- Front skin of a drone's body: it keeps rain off a fan and a processor and aims the forward sensors.
- Datum: chassis top (z 0), centreline, y aft.
- Sensors facing forward at z 97.5: cameras with 11 mm barrels at x ±51, y -121.5; a pilot's camera 26 mm across at x -11, y -134; a ranger with two 9 mm barrels, one 12 above the other, at x 19.5, y -135.
- Chassis: screws come up at (±41, -78) and (±24.5, -116).
- Rear wall at y -69: screws at (±56.5, z 6) and (±59.5, z 80). The deck behind it tops out at z 123.
- A payload bracket reaches the chassis front through this skin on two 7 mm spigots at (±15, z -16). No payload load may enter the skin.
- Front arms leave the chassis on both sides.
- Accessory points face forward at (±41, z 36.5) and (±68, z 95).
- Four sockets for 2.9 mm screws face up in the roof, at (±55, y -92) and (±36, y -107).
- Full sun; 3,000 a year.

It is a skin, not a structure, and it lives in the sun, so I mould it in ASA with a 2 mm wall.

The core must leave through the open rear. The hollow therefore widens backward, and every screw boss runs forward until it merges with the skin; nothing hooks the core. Slides form the roof, the foot and the sides.

The sensors stand at different depths. The skin swells round each one in a smooth mound, so that each has a short bore and a wall of its own. Bores are about 0.3 to 0.4 mm over the barrels, for a bead of sealant.

The ports and slots in the roof have floors, so no rain gets in. Below, an apron runs down between the arms and covers the chassis front. Its two holes are 8.2 mm for 7 mm spigots, which leaves 0.6 mm all round. On their screws the nose can sit 0.25 mm off its place and the bracket 0.2 mm, 0.45 mm together; holes of 7.3 mm would leave only 0.15 mm, and a spigot could bear on the skin and load it. The bracket's back lies at y -125, level with the nose's face, and a nose that sits 0.25 mm forward would press a flush apron on it. So the apron's face is sunk 0.5 mm behind the bracket, 44 mm wide and from the apron's lower edge up to z -8; that leaves 0.25 mm clear at worst, and at least 1.4 mm of wall.

CAD program (CadQuery, mm):

```python
"""Nose. The chassis top, which is z 0 in the brief, lies at z 288 here; x and y are the brief's."""

import math
import cadquery as cq

X, Y, Z = cq.Vector(1, 0, 0), cq.Vector(0, 1, 0), cq.Vector(0, 0, 1)
XY, XZ, YZ = (cq.Location(cq.Plane.named(name)) for name in ("XY", "XZ", "YZ"))
SIDES = (1, -1)
PILOT = {2.2: 1.8, 2.9: 2.4}  # for thread-forming screws in mouldings
DRAFT = 1
DEEP_DRAFT = 0.6
ARM_Z = 272
FRONT_ARM = dict(hinge=(91, -130), sweep=-29)
STUB_ROOT = -60
STUB_W = 36
BELLY_Z = 252
FRAME_TOP = 288
FRAME_WALL = 2.5
SHELL = 2
NOSE_Y, NOSE_REAR, TAIL_Y, BODY_X = -125, -69, 122, 62
NOSE_ROWS = [(FRAME_TOP, 36, NOSE_Y, BODY_X, -90), (345, 36, NOSE_Y, 63.5, -90), (378, 37, -125.5, 65.5, -91), (398, 37, -125.5, 66.5, -92)]
CEILING_ROWS = [(402.8, 37, -125.5, 66.5, -92), (406.3, 35, -121.5, 62.7, -90.7), (408.5, 27, -101, 47, -85)]  # the room under the roof
VENT_PAD, PORT_FLOOR, SLOT_FLOOR, SOCKET_FLOOR = (29, -73.3, 405), 405.6, 406.7, 408  # ports and slots have floors, so that no rain gets in: half width, rear end and underside of their pad
NOSE_CORNER, ROOF_Z, ROOF_DROP, ROOF_EDGE = 12, 411, (2.5, 2), 7  # the roof falls this far to the brow and to the sides
APRON_T, APRON_Z = 2.2, 255  # the nose's face runs down between the front stubs, and the frame stands this far back behind it
EYE_X, EYE_Y, EYE_Z, PILOT_CAM, FRONT_RANGER = 51, -121.5, 385.5, (-11, -134), (19.5, -135)
STUDS, STUD_ROWS = [(41, -121, 324.5), (68, -99, 383)], [(0, 4, 4), (16.5, 4.5, 4.5), (21, -2, 1.5)]  # an upper stud's sections: how far back, how far out, and half height
EYE_ROOM, RANGER_ROOM = [(4, 13.5, 13.5, 0.4), (19.5, 24, 23, 9), (40, 25, 24, 9.5)], [(4, 24.5, 12.5, 0.4), (13, 33, 21, 9)]
SADDLE_X, SADDLE_ROOM, PILOT_D, PILOT_ROOM = 7.7, [(3.7, 8, 7, 2), (12.5, 29, 15, 5)], 26, (6, 35)
MOUNDS = [*[(s * EYE_X, EYE_Y, EYE_Z, 9.5, 0, 0.3, 11) for s in SIDES], (*PILOT_CAM, EYE_Z, 15.5, 0, 0.25, 10), (*FRONT_RANGER, EYE_Z, 8, 6, 0.35, 10),
          *[(s * STUDS[0][0], STUDS[0][1] + 1, STUDS[0][2], 4.5, 0, 0.35, 5) for s in SIDES]]
NOSE_FEET, BULKHEAD_SCREWS, NOSE_BOSS = ((41, -78), (24.5, -116)), ((56.5, 294), (59.5, 368)), 5.6
BULKHEAD_T = 3
CHEEK = [(-119.5, FRAME_TOP + 2.5, 3), (-119.5, 314.5, 1.5), (-105, 316, 7), (-105, 333.5, 7), (-119.5, 335, 1.5), (-119.5, 359, 3), (-89, 370, 6), (-74, 370, 3), (-74, FRAME_TOP + 2.5, 3)]
ROOF_SOCKETS = [(55, -92), (36, -107)]
DECK_X = 69
MOUNT_T = 7
MOUNT_PITCH = 30
MOUNT_RECESS = (22, 280, 0.5)  # the apron's face is sunk behind the payload's bracket: half width, top and depth


def outline(points, inset=0):
    """A wire through (u, v) corners, or this far inside them; (u, v, r) rounds that corner."""
    corners = [cq.Vector(*p[:2]) for p in points]
    area = sum(a.cross(b).z for a, b in zip(corners, corners[1:] + corners[:1]))
    arcs = []
    for k, p in enumerate(points):
        corner = corners[k]
        before = (corners[k - 1] - corner).normalized()
        after = (corners[(k + 1) % len(corners)] - corner).normalized()
        half, middle = before.getAngle(after) / 2, (before + after).normalized()
        shift = inset if after.cross(before).z * area > 0 else -inset
        corner = corner + middle * (shift / math.sin(half))
        r = p[2] - shift if len(p) > 2 and p[2] else 0
        run = r / math.tan(half)
        arcs.append((corner + before * run, corner + middle * (r / math.sin(half) - r), corner + after * run))
    edges = []
    for last, arc in zip(arcs[-1:] + arcs[:-1], arcs):
        edges.append(cq.Edge.makeLine(last[2], arc[0]))
        if (arc[2] - arc[0]).Length > 1e-6:
            edges.append(cq.Edge.makeThreePointArc(*arc))
    return cq.Wire.assembleEdges(edges)


def oblong(u0, u1, v0, v1, r=0):
    return [(u0, v0, r), (u1, v0, r), (u1, v1, r), (u0, v1, r)]


def centred(length, width, r):
    return oblong(-length / 2, length / 2, -width / 2, width / 2, r)


def both_sides(half):
    return [*half, *[(-p[0], *p[1:]) for p in reversed(half)]]


def polar(r, degrees):
    return r * math.cos(math.radians(degrees)), r * math.sin(math.radians(degrees))


def rise(z):
    return cq.Location((0, 0, z))


def joined(solids):
    body = cq.Workplane()
    for solid in solids:
        body = body.union(solid)
    return body


def lofted(sections):
    """A solid through (place, corners) sections."""
    return cq.Solid.makeLoft([outline(points).moved(place) for place, points in sections], True)


def slope(depth, angle=DRAFT):
    return abs(depth) * math.tan(math.radians(angle))


def tapered(points, start, end, place=XY, angle=DRAFT):
    """A drafted prism. It has its corners at start, and narrows by the angle toward end."""
    root = outline(points).moved(place * rise(start))
    tip = outline(points, slope(end - start, angle)).moved(place * rise(end))
    return cq.Solid.makeLoft([root, tip], True)


def seat(at, up=Z, across=None):
    """The place of a screw's head or a sensor's face, which looks toward up."""
    return cq.Location(cq.Plane(at, across, up))


def rounds(seats, d, start, end):
    """A cylinder at each seat, from start to end below it."""
    return [cq.Solid.makeCylinder(d / 2, end - start, cq.Vector(0, 0, -end), Z).moved(place) for place in seats]


def cones(seats, d, start, end, angle=DRAFT):
    """A drafted boss or bore at each seat: d across at start below it, and wider by the angle toward end."""
    cone = cq.Solid.makeCone(d / 2, d / 2 + slope(end - start, angle), abs(end - start), cq.Vector(0, 0, -start), cq.Vector(0, 0, start - end))
    return [cone.moved(place) for place in seats]


def pilots(seats, d, start, end):
    """Moulded holes for thread-forming screws of this size. They have their size half way down."""
    return cones(seats, PILOT[d] - slope(end - start, DEEP_DRAFT), end, start, DEEP_DRAFT)


def at_z(points, z, up=Z):
    return [seat((x, y, z), up) for x, y in points]


NOSE_SEATS = at_z([(s * x, y) for s in SIDES for x, y in NOSE_FEET], FRAME_TOP - FRAME_WALL, -Z)
BULKHEAD_SEATS = [seat((s * x, NOSE_REAR, z), Y) for s in SIDES for x, z in BULKHEAD_SCREWS]
STUD_SEATS = [seat((s * x, y, z), -Y) for s in SIDES for x, y, z in STUDS]
ROOF_SEATS = at_z([(s * x, y) for x, y in ROOF_SOCKETS for s in SIDES], SOCKET_FLOOR)
MOUNT_SEATS = [seat((s * MOUNT_PITCH / 2, NOSE_Y - MOUNT_T + 3, ARM_Z), -Y) for s in SIDES]


def heading(side):
    return FRONT_ARM["sweep"] if side > 0 else 180 - FRONT_ARM["sweep"]


def arm_place(side):
    x, y = FRONT_ARM["hinge"]
    return cq.Location((side * x, y, ARM_Z)) * cq.Location((0, 0, 0), (0, 0, 1), heading(side))


NOSE_EYES = [seat((s * EYE_X, EYE_Y, EYE_Z), -Y, X) for s in SIDES]
NOSE_RANGER = seat((*FRONT_RANGER, EYE_Z), -Y, Z)
PILOT_EYE = seat((*PILOT_CAM, EYE_Z), -Y, X)
EYE_BARREL = 11
RANGER_BARREL = 9
RANGER_PITCH = 12


def frame_plan(inset, front):
    return both_sides([(36 - inset / 2, NOSE_Y + front, 12), (BODY_X - inset, -90 + inset / 3, 14), (BODY_X - inset, 102 - inset / 2, 8), (40 - inset / 2, TAIL_Y - inset, 8)])


def nose_plan(row, inset, angle=0):
    _, fx, fy, sx, sy = row
    return both_sides([(fx - inset / 2, fy + inset, NOSE_CORNER - inset), (sx - inset - slope(NOSE_REAR - sy, angle), sy + inset / 3, NOSE_CORNER - inset), (sx - inset, NOSE_REAR + 1)])


def blend(a, b, r):
    """The lesser of two distances, with a fillet that runs r along each face."""
    return min(a, b) - max(r - abs(a - b), 0) ** 2 / (4 * r)


def outside_nose(x, y, z):
    """How far a point lies outside the nose's skin: front, cheek and side with round corners, the crowned roof, and the mounds."""
    low, high = next(((a, b) for a, b in zip(NOSE_ROWS, NOSE_ROWS[1:]) if z < b[0]), NOSE_ROWS[-2:])
    share = max((z - low[0]) / (high[0] - low[0]), 0)
    _, fx, fy, sx, sy = (a + (b - a) * share for a, b in zip(low, high))
    cheek = ((abs(x) - fx) * (sy - fy) - (y - fy) * (sx - fx)) / math.hypot(sx - fx, sy - fy)
    skin = -blend(y - fy, -cheek, NOSE_CORNER / 2)
    for mx, my, mz, r, half, flare, soft in MOUNDS:
        flank = (math.hypot(x - mx, max(abs(z - mz) - half, 0)) - r - flare * (y - my)) / math.hypot(1, flare)
        skin = blend(skin, -blend(-flank, y - my, 3) + (max(y - my, 0) / (2 * r)) ** 4, soft)
    roof = ROOF_Z - ROOF_DROP[0] * (min(y - NOSE_REAR, 0) / (NOSE_Y - NOSE_REAR)) ** 2 - ROOF_DROP[1] * (x / BODY_X) ** 4
    return -blend(blend(-skin, sx - abs(x), NOSE_CORNER / 3), roof - z, ROOF_EDGE)


def nose_body():
    """The skin is one face, through the points where rays from an upright line behind the nose leave it."""
    back, knee = NOSE_REAR + 14, 380

    def on_skin(z, pitch, turn):
        (level, up), near, far = polar(1, pitch), 0, 110
        across, ahead = polar(level, turn)
        while far - near > 0.002:
            reach = (near + far) / 2
            near, far = (near, reach) if outside_nose(across * reach, back - ahead * reach, z + up * reach) > 0 else (reach, far)
        return cq.Vector(across * near, back - ahead * near, z + up * near)

    rows = [*[(z, 0) for z in range(BELLY_Z, knee, 2)], *[(knee, 1.5 * k) for k in range(48)]]
    skin = cq.Face.makeSplineApprox([[on_skin(z, pitch, 1.5 * k) for k in range(121)] for z, pitch in rows], tol=0.06, minDeg=3, maxDeg=3)
    return (
        cq.Workplane("XY", origin=(0, -145, APRON_Z))
        .box(160, NOSE_REAR + 145, ROOF_Z + 5 - APRON_Z, centered=(True, False, False))
        .split(skin)
        .solids(">Y")
    )


def nose_hollow():
    """What lies inside the nose's skin and its mounds. It widens toward the rear."""
    (deep, d), saddle = PILOT_ROOM, seat((SADDLE_X, PILOT_CAM[1], EYE_Z), -Y, Z)

    def ceiling(z):
        return cq.Location((0, NOSE_REAR, z)) * cq.Location((0, 0, 0), (1, 0, 0), DEEP_DRAFT) * cq.Location((0, -NOSE_REAR, 0))

    places = [*[(rise(row[0]), row) for row in NOSE_ROWS], *[(ceiling(row[0]), row) for row in CEILING_ROWS]]
    rooms = [lofted([(place, nose_plan(row, SHELL, DRAFT)) for place, row in places])]
    for place, rows in (*[(eye, EYE_ROOM) for eye in NOSE_EYES], (NOSE_RANGER, RANGER_ROOM), (saddle, SADDLE_ROOM)):
        rooms.append(lofted([(place * rise(-back), centred(length, width, r)) for back, length, width, r in rows]))
    rooms.append(cq.Solid.makeCone(PILOT_D / 2 - 0.5, d / 2, deep + 1, cq.Vector(0, 0, 1 - deep), -Z).moved(PILOT_EYE))
    return joined(rooms)


def nose_bores():
    twins = [NOSE_RANGER * cq.Location((s * RANGER_PITCH / 2, 0, 0)) for s in SIDES]
    bores = []
    for places, d in ((NOSE_EYES, EYE_BARREL + 0.3), (twins, RANGER_BARREL + 0.3), ([PILOT_EYE], PILOT_D + 0.2)):
        bores += cones(places, d, -3, 8, DEEP_DRAFT)
    return bores


def apron_room():
    """What frame and front stubs take from the nose's foot; the apron is left."""
    frame = tapered(frame_plan(0, APRON_T), FRAME_TOP, BELLY_Z, angle=-DEEP_DRAFT)
    stubs = [tapered(oblong(STUB_ROOT, 0, -s * (STUB_W / 2 + 0.2), s * 80), FRAME_TOP - ARM_Z, BELLY_Z - ARM_Z, arm_place(s), -DEEP_DRAFT) for s in (-1, 1)]
    return [frame, *stubs]


def nose_room():
    """The hollow, round its pad and its bosses, which all run forward into the skin."""
    (half, rear, under), r = VENT_PAD, NOSE_BOSS / 2

    def run(x0, x1, z0, z1, y, angle=DEEP_DRAFT):
        return tapered(oblong(min(x0, x1), max(x0, x1), z0, z1, r - 0.2), -y, -NOSE_Y, XZ, -angle)

    kept = [run(-half, half, under, ROOF_Z + 5, rear, 1.5 * DRAFT)]
    for s in SIDES:
        for x, y in ROOF_SOCKETS:
            kept.append(run(s * x - r, s * x + r, SOCKET_FLOOR - 7, ROOF_Z + 5, y + r))
        for x, y in NOSE_FEET:
            kept.append(run(s * x - r, s * x + r, FRAME_TOP - 5, FRAME_TOP + 9.5, y + r))
        for x, z in BULKHEAD_SCREWS:
            kept.append(run(s * (x - r), s * DECK_X, z - r, z + r, NOSE_REAR - BULKHEAD_T))
    kept += cones(STUD_SEATS[::2], NOSE_BOSS, 11.5, 0)
    room = nose_hollow()
    for solid in kept:
        room = room.cut(solid)
    return room


def foot_cores():
    """A slot in each of the nose's long feet."""
    x, y = NOSE_FEET[0]
    return [tapered(oblong(s * x - 1.2, s * x + 1.2, y - 33, y - 3.2, 1), FRAME_TOP, FRAME_TOP + 7.5) for s in SIDES]


def make_nose():
    side = YZ * rise(-80)
    band = cq.Solid.extrudeLinear(outline(CHEEK).moved(side), [outline(CHEEK, 1).moved(side)], cq.Vector(160, 0, 0))
    seams = cq.Workplane(obj=band).cut(lofted([(rise(row[0]), nose_plan(row, 0.7)) for row in NOSE_ROWS]))

    studs = cones(STUD_SEATS[::2], 7, 0, 4)
    for s in SIDES:  # the upper studs run flat into the sides
        x, y, z = s * STUDS[1][0], *STUDS[1][1:]
        studs.append(lofted([(XZ * rise(-y - back), [(x - s * 8, z - r), (x + s * out, z - r, r - 0.1), (x + s * out, z + r, r - 0.1), (x - s * 8, z + r)]) for back, out, r in STUD_ROWS]))

    half, top, deep = MOUNT_RECESS
    under = [
        *apron_room(),
        tapered(both_sides([(34, APRON_Z - 1), (29, APRON_Z + 5, 6)]), 110, 130, XZ, 0),  # the arch of the chin
        *rounds(MOUNT_SEATS, 8.2, 0, MOUNT_T),  # the bracket's 7 mm spigots stay clear, however nose and bracket sit on their screws
        tapered(oblong(-half, half, APRON_Z, top), 1 - NOSE_Y, -NOSE_Y - deep, XZ),
        *rounds(NOSE_SEATS, PILOT[2.9], 0, 10.5),
        *foot_cores(),
    ]

    openings = [
        *nose_bores(),
        *cones(STUD_SEATS[::2], 6, 0, -3, 5 * DRAFT),
        *rounds(ROOF_SEATS, 4.5, -5, 0),
        *rounds(ROOF_SEATS, PILOT[2.9], 0, 6),
        *rounds(STUD_SEATS[::2], PILOT[2.9], -1, 10),
        *pilots(STUD_SEATS[1::2], 2.9, 0, 16),
        *pilots(BULKHEAD_SEATS, 2.9, BULKHEAD_T, BULKHEAD_T + 18),
    ]
    for s in SIDES:
        openings.append(tapered(oblong(s * 3, s * 24, -119, -109, 2), PORT_FLOOR, ROOF_Z + 1, angle=-DRAFT))
    for k in range(-4, 5):
        openings.append(tapered(oblong(6.5 * k - 1.2, 6.5 * k + 1.2, -103, -75), SLOT_FLOOR, ROOF_Z + 1, angle=-DRAFT))

    return (
        nose_body()
        .union(joined(studs))
        .cut(seams)
        .cut(joined(under))
        .cut(nose_room())
        .cut(joined(openings))
    )


result = make_nose()
```
